Wet stone slips on smooth steel. We want a rough pad on the inner face of a grapple's jaws, near the root of the prongs.

- It is welded to a flat blade of 450 HB steel, on a line of prongs each 206 mm wide. On the jaw with two prongs it sits 13 mm from the prong's middle, toward the middle of the jaw.
- A force square to its middle has a lever of 798 mm about the jaw's pivot. With the other jaw free, 224 kN·m closes on it, so a stone there presses with 281 kN, often on just a few points.
- It meets granite, concrete with bars, and mud that packs into any hollow.

A contractor should be able to grind off a worn pad and weld on a new one. 180 a year.

The pad must bite, and its points mustn't break off. I start from 12 mm wear steel of 450 HB, laser cut to 200 × 180 mm, and mill away the ground between the studs to 6 mm. Studs built up by welding would soften the plate round them; milled ones stay as hard as the rest.

There are 25 studs of 16 mm diameter, 6 mm high, in seven rows of four and three by turns. Staggering the rows narrows the straight lanes along the prongs from 32 to 8 mm; the widest that remain are 20 mm and run aslant. Gaps stay open enough for mud to be pushed out.

A 2 mm chamfer leaves a 12 mm top on each stud and takes away the edge that would chip. If only five studs carry the 281 kN, they bear about 500 MPa, well within this steel.

The width leaves 26 mm of prong in all beside the pad. Corners have a 10 mm radius, so that the weld can run round them. One corner is an exception on the jaw with two prongs: there the pad's inner edge lies flush with the prong's over its last 47 mm, with no ledge for a fillet. Leave the last 75 mm of that edge unwelded, with its corner; that is a tenth of the way round.

CAD program (CadQuery, mm):

```python
"""Grip pad."""

import cadquery as cq

PAD_L = 200
PAD_W = 180
PAD_T = 6
STUD_D = 16
STUD_H = 6
STUD_ROWS = 7
STUD_STEP = 48
STUD_ROW_STEP = 28
STUD_CHAMFER = 2

STUDS = [((row - (STUD_ROWS - 1) / 2) * STUD_ROW_STEP, (k - (3 - row % 2) / 2) * STUD_STEP) for row in range(STUD_ROWS) for k in range(4 - row % 2)]

# the studs are milled from the plate, not laid on by welding
pad = (
    cq.Workplane("XY")
    .rect(PAD_L, PAD_W)
    .extrude(PAD_T)
    .edges("|Z")
    .fillet(10)
    .faces(">Z")
    .workplane(origin=(0, 0, PAD_T))
    .pushPoints(STUDS)
    .circle(STUD_D / 2)
    .extrude(STUD_H)
    .faces(">Z")
    .edges()
    .chamfer(STUD_CHAMFER)
)

result = pad
```
